- Backs the end cover of a driverless carrier and holds the sensors that look out through it. The same piece should serve front and rear; only the rear has charging contacts.
- Datum: floor below the carrier's centre; x across, y towards the end, z up.
- Frame plate: underside at z 105, M5 threads at x ±100, y 367. A bumper rail below reaches up to z 100.
- Cover: 3 mm thick, leaning 3°. Its inner face is at y 391 at z 101 and y 386 at z 207. Cover screws M3 at x ±55, z 119 and 197.
- Ultrasonic units at x ±91, z 150: two 18 mm barrels 22.5 apart, 8 long from the mounting face, to end just proud of the cover; M3 screws 27 to each side.
- Charging contacts, 20 across, at x ±24, z 138, live at 48 V while charging; their insulator's M3 screws sit 10 above and below, at x 0.
- 300 a year.

The barrels fix the thickness. They are 8 long and pass the 3 mm cover, so a 4 mm wall behind it leaves them 1 mm proud. Four millimetres also hold eight turns of M3, so every small screw threads directly into the sheet.

It is an L of S235, laser-cut and bent once. The wall leans 3° and lies flat against the cover, which its four screws therefore don't distort. The foot goes under the frame plate, between z 101 and 105, and just clears the rail.

A width of 248 takes in the outermost sensor screws at x ±118 with 6 mm to the edge. The wall rises to z 207, 10 above the upper cover screws.

The contacts pass through 25 mm holes, which keep 2.5 mm between live metal and steel. The front bracket has these holes too and leaves them unused; that saves a second blank.

CAD program (CadQuery, mm):

```python
"""Sensor bracket. Its wall leans with the lower cover, which is screwed to it.

The origin is the brief's datum, but the end lies toward -y here: the brief's y 367 is y = -367.
"""

import math
import cadquery as cq

BODY_L = 780
SLOT_Z0 = 222
COVER_GROW = -2
SHELL_T, DRAFT = 3, 3
SONAR_X = 91
SONAR_Z = 150
SONAR_PITCH = 22.5
SONAR_HOLE = 19
SONAR_EAR = 27
FACE_SCREW_X, FACE_SCREW_Z = 55, (119, 197)
CONTACT_X = 24
CONTACT_Z = 138
CONTACT_D = 20
CONTACT_SCREW = 10
CLEAR = {3: 3.4, 4: 4.5, 5: 5.5, 6: 6.6, 8: 9}
CASTER_H = 105
SENSOR_BRACKET_W, SENSOR_BRACKET_TOP, SENSOR_FOOT_Y, SENSOR_SCREW, SENSOR_T = 248, 207, -357, (100, -367), 4
HALF_L = BODY_L / 2
LEAN = math.tan(math.radians(DRAFT))
COS, SIN = math.cos(math.radians(DRAFT)), math.sin(math.radians(DRAFT))


def pair(x, y=0):
    return [(-x, y), (x, y)]


def cover_y(z):
    return -HALF_L - COVER_GROW - (SLOT_Z0 - z) * LEAN


def on_cover(z):
    """On the lower cover's outer face at that height, z pointing out."""
    return cq.Workplane(cq.Plane(origin=(0, cover_y(z), z), xDir=(1, 0, 0), normal=(0, -COS, SIN)))


def through(z, points, d, reach=8):
    """Holes through the wall, at points around that height on the cover."""
    return on_cover(z).pushPoints(points).circle(d / 2).extrude(-2 * reach)


def wall_top(depth):
    """The wall's upper end, at a depth under the cover's outer face."""
    return cover_y(SENSOR_BRACKET_TOP) + depth * COS, SENSOR_BRACKET_TOP - depth * SIN


CONTACT_HOLES = [(0, -CONTACT_SCREW), (0, CONTACT_SCREW)]
SONAR_HOLES = [(x + dx, 0) for x in (-SONAR_X, SONAR_X) for dx in (-SONAR_PITCH / 2, SONAR_PITCH / 2)]
SONAR_EARS = [(x + dx, 0) for x in (-SONAR_X, SONAR_X) for dx in (-SONAR_EAR, SONAR_EAR)]

foot = CASTER_H - SENSOR_T
outer = (cover_y(foot) + SHELL_T / COS, foot)
inner = (cover_y(CASTER_H) + (SHELL_T + SENSOR_T) / COS, CASTER_H)

result = (
    cq.Workplane("YZ")
    .polyline([
        wall_top(SHELL_T),
        outer,
        (SENSOR_FOOT_Y, foot),
        (SENSOR_FOOT_Y, CASTER_H),
        inner,
        wall_top(SHELL_T + SENSOR_T),
    ])
    .close()
    .extrude(SENSOR_BRACKET_W / 2, both=True)
    .edges(cq.selectors.NearestToPointSelector((0, *outer)))
    .fillet(2 * SENSOR_T)
    .edges(cq.selectors.NearestToPointSelector((0, *inner)))
    .fillet(SENSOR_T)
)

result = result.cut(
    cq.Workplane("XY", origin=(0, 0, foot))
    .pushPoints(pair(*SENSOR_SCREW))
    .circle(CLEAR[5] / 2)
    .extrude(SENSOR_T)
)
result = result.cut(through(SONAR_Z, SONAR_HOLES, SONAR_HOLE))
result = result.cut(through(SONAR_Z, SONAR_EARS, 3))
for z in FACE_SCREW_Z:
    result = result.cut(through(z, pair(FACE_SCREW_X), 3))
result = result.cut(through(CONTACT_Z, CONTACT_HOLES, 3))
result = result.cut(through(CONTACT_Z, pair(CONTACT_X), CONTACT_D + 5))
```
